On a mobile robot's chassis, the end plates stick out sideways past the side walls like wings, and bumps push them inward. This part braces one wing against its wall.

- Datum: the corner where the wall's outer face meets the plate's inner face. Both sheets are steel, 2.28 mm thick, at 90°, with a weld running up the corner.
- A bump puts 500 N on the wing, square to it, 75 mm from the wall.
- From 30 mm outward of the wall, a moving suspension part comes to within 34 mm of the plate.
- It has to locate itself for welding, a little above mid-height of the plate.
- Four per robot, two of each hand; 2,000 a year.

A flat triangle-like web, edge-on to the push, is far stiffer than a wing of twice the thickness. It is laser cut from 3.04 mm S355 and welded in.

It reaches 90 mm along the wing, past the point of load. It is 38 mm deep at the wall, where the bending is greatest, and tapers to 8 mm at the tip. At 30 mm from the wall it is 28 mm deep, which leaves 6 mm to the moving part.

The bump gives 500 x 75 = 37,500 N mm at the wall. The inner corner is cut off by 6 mm to clear the weld between plate and wall, so 32 mm of depth counts: 3.04 x 32² / 6 = 519 mm³, or 72 MPa.

A 16 mm tab, centred 40 mm from the wall, goes through the plate's thickness and sets the position. With no bends, the same blank turned over serves the other hand.

The model, in build123d:

```python
"""Gusset. Braces an end plate's wing, y = 0, on the side wall, x = 0, against bumps. The other hand is the same blank turned over."""

from build123d import *

FRAME_T = 2.28
GUSSET = (90, 38, 8)
GUSSET_T = 3.04
GUSSET_TAB = (40, 16)
GUSSET_CUT = 6

w, root, tip = GUSSET
with BuildPart() as gusset:
    with BuildSketch() as outline:
        Polygon((0, 0), (w, 0), (w, tip), (0, root), align=None)
        chamfer(outline.vertices().sort_by_distance((0, 0))[0], GUSSET_CUT)
        with Locations((GUSSET_TAB[0], 0)):
            Rectangle(GUSSET_TAB[1], 2 * FRAME_T)
    extrude(amount=GUSSET_T / 2, both=True)

result = gusset.part
```
